This base plate joins the wheels, body and electrics of a small indoor serving robot; one is needed a year. Positions are x, y from the axle's middle, y rearward. Motor brackets bolt beneath at (±48 and ±67, ±25) with their top faces 66 mm above the floor; a castor at (0, 270) has a 42 mm square plate, four holes for M4 screws on a 32 mm square and its top 70 mm above the floor. Two wooden side frames stand on top at x = ±112.5, each with screws at y = 105 and 189 and a 6 mm dowel at 147; their spacing may be 2 mm under or 1 mm over. Skirts 169 mm apart screw to the long edges at y = 46 and 226. Covers enclose y = −58 to 334. Two rails screw on beneath at (±55, −49) and (±55, 325), and two cable clips bolt on beneath at (±22.5, 46). A board centred at (−66, 165), with four screws 61 mm apart in x and 79 mm in y, and a battery at (36, 171), whose strap has two screws 77 mm apart in x, lie on top, where spilled water must drain. Motor leads pass at (±13, 112). The plate carries 39 N, centred near y = 98.

The plate needs many holes at fixed places and firm screw grip in its edges, so I rout it from 9 mm plywood and drill the edges in a jig. Strength is not the limit. With 39 N at y = 98 and the castor's contact at 289, the moment at the lead holes is about 2.3 N m. At least 134 mm of width remains there, which gives 1.3 MPa.

The plate is 169 mm wide between the skirts and widens to 240 only under the side frames. The castor plate is let 4 mm into the underside, with 0.4 mm of play a side, which makes up the difference between 70 and 66 and keeps the chassis level.

The left frame gets round holes and fixes the position. The right one gets slots that allow 2 mm inward and 1 mm outward. Openings under board and battery, and two more ahead of them, drain the floor. Bolt heads are sunk, so the top stays clear.

CAD program (CadQuery, mm):

```python
"""Chassis. Its underside lies on z = 0, which is 66 mm above the floor; x and y count from the axle's middle."""

import math
import cadquery as cq

LEFT, RIGHT = SIDES = 1, -1
SKIN = 1.5
SKIN_BEND = 2  # inside radius of a hot bend
RAIL = 18
PLAY, LEAD_IN = 0.4, 0.5  # a side, round cut sheet and wood
CLEAR_3 = 3.4
CLEAR_35 = 3.8
CLEAR_4 = 4.5
PILOT_3 = 2.1
SINK_3 = 6
SINK_M4 = 2.24 * 4
DOWEL_SLIP = 6.1
MOTOR_X = 79  # gearbox face
BRACKET_HOLES = [(side * 25, -back) for side in SIDES for back in (12, 31)]
BASE_W = 172
CHASSIS_T, CHASSIS_Z, CHASSIS_W = 9, 66, BASE_W - 2 * SKIN
CHASSIS_FRONT, CHASSIS_REAR, WING_FRONT = -56, 332, 68
NOSE_Y, TAIL_Y = CHASSIS_FRONT - SKIN_BEND, CHASSIS_REAR + SKIN_BEND  # inside the covers
BASE_RAIL_YS = (NOSE_Y + RAIL / 2, TAIL_Y - RAIL / 2)
BASE_RAIL_SCREW_X = 55
PILOT_DEPTH = 13
SKIRT_EDGE_YS = 46, 226
CHASSIS_WINDOWS = [((0, 1), 70, 72), *[((side * 52, 273), 46, 78) for side in SIDES]]  # middle, width, length
CASTOR_Y = 270
CASTOR_H = 70
CASTOR_PLATE = 42
CASTOR_PLATE_R = 4
CASTOR_PITCH = 32
CASTOR_RECESS = CASTOR_H - CHASSIS_Z  # the plate is let into the chassis, which then stands level
CASTOR_HOLES = [(i * CASTOR_PITCH / 2, CASTOR_Y + j * CASTOR_PITCH / 2) for i in SIDES for j in SIDES]
BODY_W, FRAME_T, BODY_BACK = 240, 15, 214
INNER_X = BODY_W / 2 - FRAME_T
FRAME_X = BODY_W / 2 - FRAME_T / 2
WINDOW_R = 8
FOOT_SCREW_YS, FOOT_DOWEL_Y = (105, 189), 147
FOOT_SLOT_IN, FOOT_SLOT_OUT = 2, 1  # slots under the right frame take up the scatter of plywood and sawn rails
PACK_AT = (36, 171)
PACK_DRAIN = (44, 62)
STRAP_SCREW_X = 38.5
BOARD_AT = (-66, 165)
BOARD_HOLES = [(i * 30.5, j * 39.5) for i in SIDES for j in SIDES]
CHASSIS_DRAINS = [(PACK_AT, *PACK_DRAIN), (BOARD_AT, 46, 66), *[((side * 47, 93), 42, 42) for side in SIDES]]  # under pack and board, and two ahead of them
GROMMETS, GROMMET_HOLE = [(side * 13, 112) for side in SIDES], 11
CLIP_Y = 46
CLIP_REACH = 9.5


def shifted(points, by):
    return [(x + by[0], y + by[1]) for x, y in points]


BRACKET_BOLTS = [(side * (MOTOR_X + along), across) for side in SIDES for across, along in BRACKET_HOLES]
BASE_RAIL_SCREWS = [(side * BASE_RAIL_SCREW_X, y) for y in BASE_RAIL_YS for side in SIDES]
BOARD_SCREWS = shifted(BOARD_HOLES, BOARD_AT)
STRAP_SCREWS = shifted([(side * STRAP_SCREW_X, 0) for side in SIDES], PACK_AT)
CLIP_BOLTS = [(x + math.copysign(CLIP_REACH, x), CLIP_Y) for x, _ in GROMMETS]
CHASSIS_EDGE_HOLES = [((side * CHASSIS_W / 2, y, CHASSIS_T / 2), (-side, 0, 0), PILOT_3, PILOT_DEPTH) for side in SIDES for y in SKIRT_EDGE_YS]


def rounded_block(middle, width, length, radius, height):
    return cq.Workplane("XY").center(*middle).rect(width, length).extrude(height).edges("|Z").fillet(radius)


def foot_holes(ys, d):
    """Round under the left frame, slotted under the right one."""
    return (
        cq.Workplane("XY")
        .pushPoints([(LEFT * FRAME_X, y) for y in ys])
        .circle(d / 2)
        .pushPoints([(RIGHT * (FRAME_X + (FOOT_SLOT_OUT - FOOT_SLOT_IN) / 2), y) for y in ys])
        .slot2D(FOOT_SLOT_IN + FOOT_SLOT_OUT + d, d)
        .extrude(CHASSIS_T)
    )


wings = (  # under the side frames
    cq.Workplane("XY")
    .center(0, (WING_FRONT + BODY_BACK) / 2)
    .rect(BODY_W, BODY_BACK - WING_FRONT)
    .extrude(CHASSIS_T)
)
chassis = (
    cq.Workplane("XY")
    .center(0, (CHASSIS_FRONT + CHASSIS_REAR) / 2)
    .rect(CHASSIS_W, CHASSIS_REAR - CHASSIS_FRONT)
    .extrude(CHASSIS_T)
    .union(wings)
    .edges("|Z")
    .edges(cq.selectors.BoxSelector((-INNER_X, WING_FRONT - 1, -1), (INNER_X, BODY_BACK + 1, CHASSIS_T + 1)))
    .fillet(3.5)
)
for middle, width, length in CHASSIS_WINDOWS + CHASSIS_DRAINS:
    chassis = chassis.cut(rounded_block(middle, width, length, WINDOW_R, CHASSIS_T))

chassis = (
    chassis.cut(foot_holes([FOOT_DOWEL_Y], DOWEL_SLIP))
    .faces(">Z")
    .edges()
    .filter(lambda e: abs(abs(e.Center().x) - FRAME_X) < DOWEL_SLIP)
    .chamfer(LEAD_IN)
    .cut(foot_holes(FOOT_SCREW_YS, CLEAR_35))
    .cut(rounded_block((0, CASTOR_Y), CASTOR_PLATE + 2 * PLAY, CASTOR_PLATE + 2 * PLAY, CASTOR_PLATE_R, CASTOR_RECESS))
)

chassis = (
    chassis.faces(">Z")
    .workplane(origin=(0, 0, 0))
    .pushPoints(BRACKET_BOLTS + CLIP_BOLTS + CASTOR_HOLES)
    .cskHole(CLEAR_4, SINK_M4, 90)
    .faces(">Z")
    .workplane(origin=(0, 0, 0))
    .pushPoints(BASE_RAIL_SCREWS)
    .cskHole(CLEAR_3, SINK_3, 90)
    .faces(">Z")
    .workplane(origin=(0, 0, 0))
    .pushPoints(BOARD_SCREWS + STRAP_SCREWS)
    .hole(PILOT_3)
    .faces(">Z")
    .workplane(origin=(0, 0, 0))
    .pushPoints(GROMMETS)
    .hole(GROMMET_HOLE)
)

for mouth, way, d, depth in CHASSIS_EDGE_HOLES:
    chassis = chassis.cut(cq.Workplane(cq.Plane(mouth, (0, 1, 0), way)).circle(d / 2).extrude(depth))

result = chassis
```
